A corrugated cable conduit, 40 mm outside, runs along a robot's arm and is held at two places. Each holder is a pair of identical pieces, one turned over on the other, closing round the conduit. Design that piece: four per robot, 4,800 a year.

Each holder stands on a flat seat, 78 mm across the conduit and 27 mm along it. The seat is the floor of a pocket, up to 12 mm deep in the arm, whose ends are round, 13.5 mm in radius. The conduit's centre runs 24 mm above the seat, over its middle. Two M6 threads in the seat lie 54 mm apart, one either side of the conduit. The loops beyond the holders pull along the conduit with up to 50 N, and it must not creep. The corrugations can be gripped down to 38.5 mm diameter; the conduit's other fastenings do so with ribs 2 mm wide. The arm swings fast, so keep it light. Spatter, dust and 55 °C air are normal.

At 4,800 a year a simple mould pays. PA6 with 30% glass is light and stiff at 55 °C. The piece is an open shell, 76 × 25 × 24 mm, whose every surface draws one way, so a two-plate mould without slides makes it.

A rib across the middle of the hollow, from tube to tube, does the gripping. It is cut out to 38.5 mm diameter, to drop 0.75 mm into a corrugation and block the conduit from sliding without squeezing it. It is 1.5 mm thick at the joint and 1.8 mm at the crown, so it fits where 2 mm ribs do; whichever way round the pieces are fitted, their ribs go in the same groove. The shell's two long walls, 2.5 mm thick, would grip badly: the draft leans each wall 1 mm along the conduit between joint and crown, so it would need a groove 3.5 mm wide, and the walls' spacing would have to suit the pitch too. Both are therefore cut out to 41 mm diameter, and clear the conduit by 0.5 mm. Between the walls the hollow is 21.5 mm deep and clears the conduit's crests.

The 24 mm height puts the conduit's centre on the joint between two pieces. Two tubes, 11 mm across at the joint and 54 mm apart, take the screws' force from seat to head. Round the 7.1 mm hole each has 55 mm² at the joint. At an M6 screw's usual 10 N m the force is about 8.3 kN, or 150 MPa, which would crush warm PA6; at 2 N m it is 1.7 kN, or 30 MPa. So the screws are tightened to 2 N m only, with thread lock. The tubes clear the conduit by 1.5 mm. The outside has 3° of draft, and its top edge is rounded to 2.5 mm.

CAD program (FreeCAD, mm):

```python
"""Clamp half. A shell with a rib across its middle, which grips one of the conduit's corrugations.

The origin is the conduit's centre, on the joint. The conduit runs along Y, and Z points to the closed end, which stands on the seat or takes the screw heads.
"""

import math
import FreeCAD as App
import Part
from FreeCAD import Vector

X, Y, Z = Vector(1, 0, 0), Vector(0, 1, 0), Vector(0, 0, 1)
BOTH = (1, -1)
CLEARANCE = {3: 3.4, 4: 4.5, 5: 5.5, 6: 6.6, 8: 9.0, 10: 11.0, 16: 18.0}


class CONDUIT:
    """The conduit's sizes."""

    grip = 38.5


class CLAMP:
    """The sizes of the clamp half."""

    length = 76
    width = 25
    height = 24
    wall = 2.5
    screws = 54
    tube = 12
    draft = 3
    opening = 41  # across the cut-outs in the long walls
    rib = (1.5, 1.9)  # thick at the joint and at its root


def oblong(width, height, radius=0.0, z=0):
    x, y = width / 2 - radius, height / 2 - radius
    corners = [Vector(x, y, z), Vector(-x, y, z), Vector(-x, -y, z), Vector(x, -y, z)]
    if not radius:
        return Part.makePolygon(corners + corners[:1])
    ways = [X, Y, -X, -Y]
    edges = []
    for i in range(4):
        j = (i + 1) % 4
        edges.append(Part.makeCircle(radius, corners[i], Z, 90 * i, 90 * (i + 1)))
        edges.append(Part.makeLine(corners[i] + ways[j] * radius, corners[j] + ways[j] * radius))
    return Part.Wire(edges)


def rod(d, start, end, way):
    return Part.makeCylinder(d / 2, end - start, way * start, way)


def boss(d, length, at, way, draft):
    """A drafted round, for a tube or a hole, d across at its end and wider toward its start."""
    return Part.makeCone(d / 2 + length * math.tan(math.radians(draft)), d / 2, length, at, way)


def tub(length, width, corner, height, draft, radius):
    """A drafted block whose far edges are rounded."""
    inset = height * math.tan(math.radians(draft))
    block = Part.makeLoft(
        [oblong(length, width, corner), oblong(length - 2 * inset, width - 2 * inset, corner - inset, height)],
        True,
        True,
    )
    return block.makeFillet(radius, [e for e in block.Edges if e.CenterOfMass.z > height - 0.01])


inside = CLAMP.height - CLAMP.wall
half = tub(CLAMP.length, CLAMP.width, 9, CLAMP.height, CLAMP.draft, 2.5)
half = half.cut(tub(CLAMP.length - 2 * CLAMP.wall, CLAMP.width - 2 * CLAMP.wall, 9 - CLAMP.wall, inside, CLAMP.draft, 1))
half = half.cut(rod(CLAMP.opening, -CLAMP.width, CLAMP.width, Y))
# The rib runs from tube to tube; the screw holes trim its ends, and the last cut fits it to the conduit
rib = Part.makeLoft([oblong(CLAMP.screws, thick, z=z) for z, thick in zip((0, inside + 1), CLAMP.rib)], True, True)
half = half.fuse(rib)
for side in BOTH:
    at = X * (side * CLAMP.screws / 2)
    half = half.fuse(boss(CLAMP.tube - 1, inside + 1, at + Z * (inside + 1), -Z, 1))
    half = half.cut(boss(CLEARANCE[6], CLAMP.height, at, Z, 0.6))
half = half.cut(rod(CONDUIT.grip, -CLAMP.width, CLAMP.width, Y))

result = half.removeSplitter()
Part.show(result)
```
